The back of a tilting 13.3 inch display needs a housing for a small computer and speakers. Datum: the tilt axis; y up along the display, z toward its face.

- Front frame: 350 x 249 mm, centred at y 22, meeting this part at z 64. Its four bosses for 2.9 mm screws stand at x ±151, y 126 and x ±165, y 22, and end at z 58.5.
- Carrier plate: 292 x 100 x 3 mm, rear face at z 30, centred at y 22. It joins the head to the hinge and can be held at x ±130 and ±60, y -20 and 64. Parts on it reach z 55.
- Hinge cover: an oval of 96 x 55 mm, centred at y 3, meets the back at z 6. Its spigot, 93.4 x 52.4 mm, reaches 2.5 mm further in.
- Speakers: two, at x ±46, y -76, with ears 56 mm apart at z 42; they sound rearward.
- Push button: 19 mm, at y 58, from behind.
- Load: 25 N at the top edge.
- Warm electronics inside; 1,000 a year.

Only the carrier, what stands on it and the speakers need depth, so the shell is a thin tray with a bulge. The rim is 11 mm deep, and a box of 316 x 132 mm reaches back to z 6 round the carrier. A lower box, 212 mm wide, holds the speakers.

I mould it in PC-ABS, which stands warmth and knocks better than plain ABS. The wall is 2.5 mm and every side has 2 degrees of draft, so it leaves a plain two-part mould.

Eight bosses take the carrier's screws, which spreads a push on the display over the bulge's floor. Four more hold the speakers' ears in front of a grille of 2.2 mm holes. Four screws near the rim run forward into the front frame, with their heads sunk in wells.

The back has a 19.25 mm hole for the button and an oval opening into which the hinge cover's spigot fits.

CAD program (FreeCAD, mm):

```python
"""Head shell."""

import math
import FreeCAD as App
import Part
from FreeCAD import Vector

THIN_WALL = 2.5
PILOT, TAPPING_CLEAR, BOSS_D = 2.3, 3.3, 6.5  # for 2.9 screws in plastics


def pairs(*points):
    """Each point and its mirror image across the middle, left one first."""
    return [(s * x, *rest) for x, *rest in points for s in (-1, 1)]


HEAD_W, HEAD_H, HEAD_R, HEAD_MID = 350, 249, 34, 22
BULGE_Z = 6
LIP_Z = 32
BACK_Z = 53
SPLIT_Z = 64
BULGE_W, BULGE_H, BULGE_R, LIP_W = 316, 132, 27, 212
COLLAR_W = 96
COLLAR_H = 55
COLLAR_Y = 3
HEAD_SCREWS, HEAD_WELL = pairs((151, HEAD_MID + 104), (165, HEAD_MID)), 10
BUTTON_Y, BUTTON_HOLE = 58, 19.25
SPEAKERS, SPEAKER_EARS = pairs((46, -76)), 56
CARRIER_Z = 30
CARRIER_SCREWS = pairs((130, HEAD_MID - 42), (130, HEAD_MID + 42), (60, HEAD_MID - 42), (60, HEAD_MID + 42))


def tan(degrees):
    return math.tan(math.radians(degrees))


def boss(x, y, root, tip, d=BOSS_D):
    """A drafted post from the height root to the height tip, d across at its tip."""
    return Part.makeCone(d / 2 + abs(tip - root) * tan(1), d / 2, abs(tip - root), Vector(x, y, root), Vector(0, 0, tip - root))


def cored(x, y, mouth, floor, d=PILOT):
    """A screw's pilot hole that runs on down to the wall, on a drafted pin."""
    return Part.makeCone(d / 2, d / 2 - abs(floor - mouth) * tan(0.6), abs(floor - mouth), Vector(x, y, mouth), Vector(0, 0, floor - mouth))


def rod(x, y, z0, z1, d):
    return Part.makeCylinder(d / 2, abs(z1 - z0), Vector(x, y, min(z0, z1)))


def rounded_wire(w, h, r, z, x=0.0, y=0.0):
    a, b = w / 2 - r, h / 2 - r
    corners = [(x + a, y + b, 0), (x - a, y + b, 90), (x - a, y - b, 180), (x + a, y - b, 270)]
    arcs = [Part.makeCircle(r, Vector(cx, cy, z), Vector(0, 0, 1), start, start + 90) for cx, cy, start in corners]
    edges = []
    for arc, following in zip(arcs, arcs[1:] + arcs[:1]):
        edges += [arc, Part.makeLine(arc.Vertexes[-1].Point, following.Vertexes[0].Point)]
    return Part.Wire(edges)


def drafted(w, h, r, z0, z1, draft, x=0.0, y=0.0):
    """A block with round corners, w by h at z0, that narrows toward z1."""
    less = abs(z1 - z0) * tan(draft)
    return Part.makeLoft([rounded_wire(w, h, r, z0, x, y), rounded_wire(w - 2 * less, h - 2 * less, r - less, z1, x, y)], True, True)


def head_body(inset):
    """The head shell's outside, or the room in it."""
    i, lip_h = inset, HEAD_H / 2 - BULGE_H / 2 + 20

    def block(w, h, r, z0, z1, y, edge):
        shape = drafted(w - 2 * i, h - 2 * i, r - i, z0, z1 + i, 2, y=y)
        return shape.makeFillet(edge - i, [e for e in shape.Edges if abs(e.CenterOfMass.z - z1 - i) < 0.01])

    head = block(HEAD_W, HEAD_H, HEAD_R, SPLIT_Z + bool(i), BACK_Z, HEAD_MID, 3.5)
    bulge = block(BULGE_W, BULGE_H, BULGE_R, BACK_Z + 4, BULGE_Z, HEAD_MID, 3.5)
    lip = block(LIP_W, lip_h, 5, SPLIT_Z - 4, LIP_Z, HEAD_MID - HEAD_H / 2 + lip_h / 2 + 0.5, 3)
    return head.fuse(bulge).fuse(lip).removeSplitter()


GRILLE = [(x + 3.5 * i, y - 4 + 3.5 * j) for x, y in SPEAKERS for i in range(-6, 7) for j in range(-3, 4) if (i + j) % 2 == 0 and (i / 6.3) ** 2 + (j / 3.9) ** 2 <= 1]
SPEAKER_SCREWS = [(x + s * SPEAKER_EARS / 2, y) for x, y in SPEAKERS for s in (-1, 1)]
SPEAKER_Z, HEAD_SCREW_Z, COLLAR_LIP = LIP_Z + 10, BACK_Z + 3, 1.3

shell = head_body(0).cut(head_body(THIN_WALL))
posts = [boss(x, y, BACK_Z + 1, HEAD_SCREW_Z + THIN_WALL, HEAD_WELL + 2 * THIN_WALL) for x, y in HEAD_SCREWS]
posts += [boss(x, y, BULGE_Z + 1, CARRIER_Z, 6) for x, y in CARRIER_SCREWS]
posts += [boss(x, y, LIP_Z + 1, SPEAKER_Z, 6) for x, y in SPEAKER_SCREWS]
shell = shell.fuse(posts).removeSplitter()
shell = shell.cut([boss(x, y, BACK_Z - 1, HEAD_SCREW_Z, HEAD_WELL) for x, y in HEAD_SCREWS])
shell = shell.cut([rod(x, y, BACK_Z, SPLIT_Z, TAPPING_CLEAR) for x, y in HEAD_SCREWS])
shell = shell.cut([cored(x, y, CARRIER_Z, BULGE_Z + THIN_WALL) for x, y in CARRIER_SCREWS])
shell = shell.cut([rod(x, y, SPEAKER_Z - 8, SPEAKER_Z, PILOT) for x, y in SPEAKER_SCREWS])

collar = rounded_wire(COLLAR_W - 2 * COLLAR_LIP + 0.4, COLLAR_H - 2 * COLLAR_LIP + 0.4, COLLAR_H / 2 - 0.8 - COLLAR_LIP, BULGE_Z, y=COLLAR_Y)
shell = shell.cut([
    Part.Face(collar).extrude(Vector(0, 0, THIN_WALL)),
    rod(0, BUTTON_Y, BULGE_Z, BULGE_Z + THIN_WALL, BUTTON_HOLE),
])
shell = shell.cut([rod(x, y, LIP_Z, LIP_Z + THIN_WALL, 2.2) for x, y in GRILLE])

result = shell.removeSplitter()
Part.show(result)
```
